One panel of a welded jib truss needs a diagonal, falling outward from the inner post to the lower chord. Take as datum the corner where the lower chord's upper face meets the outer post.

- Inner post: vertical face, 435 mm inward of the datum
- Lower chord: upper face rises outward at 13.5° through the datum
- Upper chord: level underside, 245 mm above the datum
- All these members are 180 mm wide tubes with 4 mm walls, centred on one plane
- Direct load: about 8 kN pull with the jib folded, 5 kN push with it straight
- The whole link is also twisted by up to 7.5 kN·m, which chords and web share
- Painted indoor steelwork, welded closed
- Needed: 120 a year

The direct load is small: 8,000 N / 2,135 mm² is under 4 MPa. The twist and the joints decide the section. I use 180 × 100 × 4 mm S355 tube, as wide as its neighbours, so its side walls meet theirs and the seams run across the full width.

The tube is sawn to 415 mm along its centreline and slopes at 29°. Its upper edge starts in the datum corner and meets the inner post 3.6 mm below the upper chord, so it uses nearly the whole height of the panel.

The ends are plain mitres, 29° from square at the post and 47.5° at the chord. A saw makes both, with no coping. A 6 mm hole at mid-length in one side wall lets the closed hollow breathe during welding.

The model, in build123d:

```python
"""Falling brace.

The tube lies along x from the middle of its end at the inner post, with y toward its upper edge and z across its 180 mm width.
The truss is laid out with x outward from the jib's pivot and z up from the floor; there the brief's datum corner is at x = 1315, z = 2270.3.
"""

import math
from collections import namedtuple
from build123d import *

UP = (Align.CENTER, Align.CENTER, Align.MIN)
Z = Vector(0, 0, 1)
Tube = namedtuple("Tube", "w h wall r")
Bar = namedtuple("Bar", "tube length start end place")  # start, end: the mitres
Drilled = namedtuple("Drilled", "at along d depth pitch blind", defaults=(0, False))  # with a pitch it is tapped


def sin(degrees):
    return math.sin(math.radians(degrees))


def cos(degrees):
    return math.cos(math.radians(degrees))


def tan(degrees):
    return math.tan(math.radians(degrees))


def plumb(x):
    return (x, 0), 90


def beside(line, distance):
    """The parallel line, to the left of one that is given by a point and a slope."""
    (x, z), slope = line
    return (x - distance * sin(slope), z + distance * cos(slope)), slope


def crossing(line, other):
    ((x, z), slope), ((u, v), lean) = line, other
    run = ((u - x) * sin(lean) - (v - z) * cos(lean)) / sin(lean - slope)
    return x + run * cos(slope), z + run * sin(slope)


def member(tube, axis, start, end):
    """A length of tube along a line, mitred to the two lines that it runs between."""
    first, last = crossing(axis, start), crossing(axis, end)
    mitres = [90 - (cut[1] - axis[1]) % 180 for cut in (start, end)]
    return Bar(tube, math.dist(first, last), *mitres, Pos(*first) * Rot(0, 0, axis[1]))


def aim(at, way, toward=None):
    """The place whose z points that way."""
    return Plane(origin=at, z_dir=way, x_dir=toward).location


VENT = 6  # closed hollows breathe while they are welded
TRUSS = Tube(100, 180, 4, 8)
ROOT_X, POST_X, SHORT_POST_X = 205, 780, 1315  # the posts' inward faces
BELLY_Z = 1925
BELLY_SLOPE = 13.5
FALLING_SLOPE = -29
BELLY = ((ROOT_X + TRUSS.w, BELLY_Z), BELLY_SLOPE)
DECK = beside(BELLY, TRUSS.w)
FALLING_BRACE = member(TRUSS, beside((crossing(DECK, plumb(SHORT_POST_X)), FALLING_SLOPE), -TRUSS.w / 2), plumb(POST_X + TRUSS.w), DECK)


def vent(bar, share=0.5):
    """A breather in the far side of a truss member."""
    return Drilled((share * bar.length, 0, -bar.tube.h / 2), Z, VENT, bar.tube.wall)


def core(hole):
    """The drill of a hole: for a thread, its tap drill."""
    return round((hole.d - hole.pitch) * 10 + 0.01) / 10 if hole.pitch else hole.d


def drill(holes):
    for hole in holes:
        with Locations(aim(hole.at, hole.along)):
            with Locations((0, 0, -1)):
                Cylinder(hole.d / 2, hole.depth + 1, align=UP, mode=Mode.SUBTRACT)
            if hole.blind:
                floor = hole.depth + 3 * hole.pitch
                Cylinder(core(hole) / 2, floor, align=UP, mode=Mode.SUBTRACT)
                with Locations((0, 0, floor)):
                    Cone(core(hole) / 2, 0, core(hole) / 2 / tan(59), align=UP, mode=Mode.SUBTRACT)


bar = FALLING_BRACE
drilled = [vent(FALLING_BRACE)]

w, h, wall, r = bar.tube
with BuildPart() as tube:
    with BuildSketch(Plane.YZ.offset(-w)):
        RectangleRounded(w, h, r)
        RectangleRounded(w - 2 * wall, h - 2 * wall, r - wall, mode=Mode.SUBTRACT)
    extrude(amount=bar.length + 2 * w)
    split(bisect_by=Plane((0, 0, 0), z_dir=(cos(bar.start), -sin(bar.start), 0)))
    split(bisect_by=Plane((bar.length, 0, 0), z_dir=(cos(bar.end), -sin(bar.end), 0)), keep=Keep.BOTTOM)
    drill(drilled)

result = tube.part
```
